- This is the deck of a small quadcopter. It joins two one-piece pairs of arms and carries the electronics.
- Datum: stack centre, nose toward -y, mm. Boards take M3 screws on 30.5 or 20 mm squares.
- Arm roots lie on top, at y = -43 to -23 and 21 to 43, out to x = ±26. M3 screws from below at (±12.5, ±36), (±18, -28) and (±18.8, 26.8).
- End standoffs, M3: (±12.5, -72) and (±10.5, 78).
- Two upright plates have tabs 9 × 1.5 mm, 2.8 mm long, at (±11.75, -55). The tabs must not protrude below.
- Cable ties are needed near (±9, 60) and under the stack.
- Load: 30 N up from the front motors at y = -44, balanced by mass centred at y = 22. In a crash, 100 N at one motor.
- Bare solder joints may touch it. Low cost; 3,000 a year.

The deck must insulate, stay cheap and join many points in one plane. Glass-epoxy sheet (FR-4), routed, does this without tooling. Phenolic sheet would be cheaper and about 7 g lighter, but it fails the crash load below.

At 3 mm thick it hides the 2.8 mm tabs. The worst section is the row of outer stack holes at y = 15.25: 30 N × 59 mm over 22.6 mm of net width gives 52 MPa, about 15% of FR-4's bending strength of about 340 MPa. A 100 N knock could give 174 MPa, about half that strength. In phenolic sheet, at about 104 MPa, it would be 1.7 times the strength and break the deck. But a front motor stands 92.5 mm off the centreline, so the knock also twists the deck, by up to 9,250 N·mm against 5,900 N·mm of bending. The sums above leave this out: before the series, an assembled frame must take 100 N at one front motor without cracking, or the deck must become thicker.

Lobes support the arm roots, the waist narrows to 30.6 mm, and the plate widens to 37 mm at the outer stack holes. Only 1.65 mm remains outside those holes, and as little beside the tab slots; these are the delicate spots.

Screw holes are 3.2 mm. The tab slots are 9.1 × 1.6 mm, with a cross cut at each end so that the cutter's radius does not hold the tab off. Windows save mass, and 7.5 × 3 mm slots take the ties. The outer edges have 0.3 mm chamfers.

CAD program (build123d, mm):

```python
"""Bottom plate."""

from build123d import *

BOTTOM_T = 3  # glass-epoxy sheet, FR-4; phenolic would break in a crash
NOSE_POST = (12.5, -72)
FRONT_POST = (12.5, -36)
REAR_POST = (12.5, 36)
TAIL_POST = (10.5, 78)
FRONT_NUT = (18, -28)
REAR_NUT = (18.8, 26.8)
M3_CLEAR = 3.2
CORNER_R = 1.5
PLATE_CHAMFER = 0.3
NOSE_EDGE = [(0, -78), (9, -75.5), (13.2, -76.5), (15.8, -74), (15.8, -69.5), (15, -66.5)]
WAIST_EDGE = [(15, -43.5), (26, -39), (26, -28), (22, -23.5), (18.5, -21), (18.5, -13), (15.3, -10), (15.3, 10), (18.5, 13),
              (18.5, 20.5), (23.4, 21.8), (27, 25.7), (27, 34), (21, 41.5), (14, 44.5)]
TAIL_EDGE = [(14, 70), (14, 80), (12, 82), (8.5, 82), (4.5, 77.8), (0, 76.5)]
STACK_PITCHES = (30.5, 20)  # the two standard squares of flight controller stacks, M3
NOSE_WINDOW = [(0, -73.2), (7.5, -70.3), (7.5, -64.5), (0, -60)]
BOTTOM_MIDDLE_WINDOWS = [
    NOSE_WINDOW,
    [(0, -50.5), (5, -47.5), (0, -44.5)],
    [(0, -20), (4, -17.5), (4, -13.5), (0, -11)],
    [(0, 11), (4, 13.5), (4, 17.5), (0, 20)],
    [(0, 50), (5, 54), (5, 63.5), (0, 66.5)],
]
BOTTOM_SIDE_WINDOWS = [[(1.5, -57.5), (8, -61.3), (8, -57.3), (1.5, -53.5)]]
TIE_SLOT_AT, TIE_SLOT_L, TIE_SLOT_W = (9, 60), 7.5, 3  # cable ties for the receiver
MIDDLE_SLOT_AT = (4, 0)  # and under the stack
CAMERA_GAP = 20  # between the inserts; a 19 mm camera takes a washer each side, a 22 mm one no inserts
CAMERA_T = 1.5
INSERT_T = 1
TAB_Y, TAB_L = -55, 9
SLOT_PLAY = 0.1  # the tabs go in by hand, and are trapped between bottom and top plate
SLOT_L, SLOT_W = TAB_L + SLOT_PLAY, CAMERA_T + SLOT_PLAY
CAMERA_X = CAMERA_GAP / 2 + INSERT_T + CAMERA_T / 2


def mirrored(points):
    return [(-x, y) for x, y in reversed(points)]


def whole(half):
    """The closed outline of which half is the left side."""
    return half + [p for p in mirrored(half) if p[0]]


def pairs(*stations):
    return [(side * x, y) for x, y in stations for side in (1, -1)]


def windows(middle, side):
    return [whole(w) for w in middle] + side + [mirrored(w) for w in side]


def outline(points, radius=0, grow=0):
    """A polygon with round corners, grown evenly all round."""
    turn = sum(a[0] * b[1] - a[1] * b[0] for a, b in zip(points, points[1:] + points[:1]))
    points = points if turn > 0 else points[::-1]
    corners = []
    for a, b, c in zip(points[-1:] + points, points, points[1:] + points[:1]):
        u, v = (Vector(b) - Vector(a)).normalized(), (Vector(c) - Vector(b)).normalized()
        if u.cross(v).length > 1e-6:
            corners.append(Vector(b) + (u + v).cross(Vector(0, 0, 1)) * (grow / (1 + u.dot(v))))
    with BuildSketch() as sketch:
        Polygon(*corners, align=None)
        if radius:
            fillet(sketch.vertices(), radius)
    return sketch.sketch


def end_edges(part):
    """The outer edges of a plate's underside and top."""
    return [e for end in (0, -1) for e in part.faces().sort_by(Axis.Z)[end].outer_wire().edges()]


BOTTOM_EDGE = whole(NOSE_EDGE + WAIST_EDGE + TAIL_EDGE)
END_POSTS = pairs(NOSE_POST, TAIL_POST)
MIDDLE_POSTS = pairs(FRONT_POST, REAR_POST)
ARM_NUTS = pairs(FRONT_NUT, REAR_NUT)
STACK_HOLES = [p for pitch in STACK_PITCHES for p in pairs((pitch / 2, pitch / 2), (pitch / 2, -pitch / 2))]
TAB_SLOTS = pairs((CAMERA_X, TAB_Y))


def tab_slots():
    """The camera plates' slots. A cross cut at each end leaves a flat for the tab to bear on."""
    with BuildSketch() as sketch:
        with Locations(*TAB_SLOTS):
            Rectangle(SLOT_W, SLOT_L)
            with GridLocations(0, SLOT_L - SLOT_W, 1, 2):
                SlotOverall(2 * SLOT_W, SLOT_W)
    return sketch.sketch


with BuildPart() as plate:
    extrude(outline(BOTTOM_EDGE, CORNER_R), BOTTOM_T)
    chamfer(end_edges(plate), PLATE_CHAMFER)
    with BuildSketch():
        for window in windows(BOTTOM_MIDDLE_WINDOWS, BOTTOM_SIDE_WINDOWS):
            add(outline(window, CORNER_R))
        with Locations(*END_POSTS, *MIDDLE_POSTS, *ARM_NUTS, *STACK_HOLES):
            Circle(M3_CLEAR / 2)
        add(tab_slots())
        with Locations(*pairs(TIE_SLOT_AT, MIDDLE_SLOT_AT)):
            SlotOverall(TIE_SLOT_L, TIE_SLOT_W, rotation=90)
    extrude(amount=BOTTOM_T, mode=Mode.SUBTRACT)

result = plate.part
```
